- First gear of a small drone's rotor drive, on the motor's shaft.
- Shaft: plain steel, 1.0 mm, standing 5.0 mm above the motor's face. The motor's own collar takes the first 0.5 mm.
- Mating gear: acetal, 62 teeth, module 0.3, pressure angle 20°, profile shift -0.35. It is 2.0 mm wide, from 1.8 to 3.8 mm above the motor's face, and floats ±0.15 mm.
- Centre distance: 10.69 mm. Ratio wanted: 62 : 9.
- Torque: 1.6 mN m at most. Speed: 31,000 rpm in hover, for up to 15 minutes at a time.
- No lubrication by the user.
- Four per aircraft, 400,000 a year.

Nine teeth of module 0.3 leave little material round a 1 mm shaft. A profile shift of +0.35 matches the gear's -0.35 and raises the root radius to 1.08 mm, so 0.6 mm remains outside the bore. The addendum is cut to 0.9 of the module, which keeps a land on the pointed tips.

At 1.6 mN m the tooth force is 1.6 / 1.35 = 1.2 N. Over a 2 mm face, with a form factor of about 0.25, that is 1.2 / (2 × 0.3 × 0.25) = 8 MPa in bending, low for nylon. PA6 also runs well against acetal without grease.

The pinion is 3.2 mm long. It starts 0.4 mm below the gear and ends 0.8 mm above it, so the gear's float never takes it off the teeth.

The shaft is plain, so the grip comes from a bore of 0.96 mm, with a small chamfer to start the press. Teeth and bore are moulded in the same half of the tool and run true to each other.

The part in FreeCAD (millimetres):

```python
"""Pinion. Its lower end, where the shaft enters, lies on z = 0, which is 1.4 above the motor's face."""

import math
import FreeCAD as App
import Part
from FreeCAD import Vector

MODULE = 0.3
PINION_TEETH = 9
SHIFT = 0.35
BACKLASH = 0.05
PINION_ADDENDUM = 0.9  # in modules; the shifted teeth keep a land
MOTOR_SHAFT = 1.0
PINION_H = 3.2


def tan(degrees):
    return math.tan(math.radians(degrees))


def polar(r, degrees):
    return Vector(r * math.cos(math.radians(degrees)), r * math.sin(math.radians(degrees)), 0)


def lead_in(d, z, way, size):
    """The chamfer at the mouth z of a bore that runs on in the direction way."""
    return Part.makeCone(d / 2 + size + 0.1, d / 2 - 0.1, size + 0.2, Vector(0, 0, z - 0.1 * way), Vector(0, 0, way))


def teeth(count, shift, addendum=1.0):
    """The outline of an involute spur gear of 20 degrees, with a tooth on +x."""
    pitch = MODULE * count / 2
    base = pitch * math.cos(math.radians(20))
    root = pitch - MODULE * (1.25 - shift)
    tip = pitch + MODULE * (addendum + shift)

    def involute(r):
        a = math.acos(min(base / r, 1))
        return math.tan(a) - a

    def half(r):
        thickness = MODULE * (math.pi / 2 + 2 * shift * tan(20)) - BACKLASH / 2
        return math.degrees(thickness / (2 * pitch) + involute(pitch) - involute(r))

    start = max(root, base)
    radii = [start, start * 0.6 + tip * 0.4, tip]
    edges = []
    for k in range(count):
        middle = k * 360 / count
        up = [polar(r, middle - half(r)) for r in radii]
        down = [polar(r, middle + half(r)) for r in radii]
        gap = [polar(root, middle + half(root)), polar(root, middle + 360 / count - half(root))]
        if root < base:
            edges.append(Part.LineSegment(polar(root, middle - half(root)), up[0]).toShape())
        edges.append(Part.Arc(*up).toShape())
        edges.append(Part.LineSegment(up[2], down[2]).toShape())
        edges.append(Part.Arc(*down[::-1]).toShape())
        if root < base:
            edges.append(Part.LineSegment(down[0], gap[0]).toShape())
        edges.append(Part.LineSegment(*gap).toShape())
    return Part.Face(Part.Wire(edges))


pinion = teeth(PINION_TEETH, SHIFT, PINION_ADDENDUM).extrude(Vector(0, 0, PINION_H))
# on the motor's plain shaft; after creep it still carries five times the motor's 1.6 mN m
pinion = pinion.cut(Part.makeCylinder((MOTOR_SHAFT - 0.04) / 2, PINION_H + 2, Vector(0, 0, -1)))
pinion = pinion.cut(lead_in(MOTOR_SHAFT, 0, 1, size=0.2))

result = pinion
Part.show(result)
```
